Front ornament for the belt of a child-sized reception robot: a round buckle that looks as if the belt ran through it.
- The belt is 32 mm high and stands 5 mm off a flat body face.
- Two of the belt's screws sit 48 mm to either side of the buckle's centre and 8 mm above it, in recesses of 8.5 mm. A key must still reach them once the buckle is on.
- No fastening may show, and no gap through which the belt's edges look cut off.
- Visitors will touch it and lean on it.
- Painted, indoors, 60 a year; some customers will ask for their own emblem.

The screws limit the size: their recesses begin 44.4 mm from the centre, so a diameter of 86 mm clears them by 1.4 mm. Printed PA12 suits the number, and an emblem for one customer changes only the file.

It is a cap rather than a disc. The face is 3.9 mm thick and lies on the belt, where it is glued. A 2.5 mm skirt reaches back to 0.5 mm from the body, so the buckle seems to grow out of it, yet only the belt carries it. A channel 32.4 mm high runs through the skirt for the belt, with 0.2 mm to spare above and below.

A raised ring, 2 mm above the face and chamfered outside, gives the round outline a shadow and takes the knocks before the painted face does.

The model, in CadQuery:

```python
"""Buckle."""

import cadquery as cq

SEAM, GLUE = 0.2, 0.1  # gap above and below the belt; bond line
BELT_H, BELT_T, BUCKLE_D = 32, 5, 86

r = BUCKLE_D / 2
buckle = (
    cq.Workplane("XZ")
    .polyline([(0, BELT_T + GLUE), (r - 2.5, BELT_T + GLUE), (r - 2.5, 0.5), (r, 0.5), (r, 8), (r - 3, 11), (r - 7, 11), (r - 9, 9), (0, 9)])
    .close()
    .revolve(360, (0, 0, 0), (0, 1, 0))
)
belt = cq.Workplane("XY").box(BUCKLE_D + 2, BELT_H + 2 * SEAM, BELT_T + GLUE, centered=(True, True, False))

result = buckle.cut(belt)
```
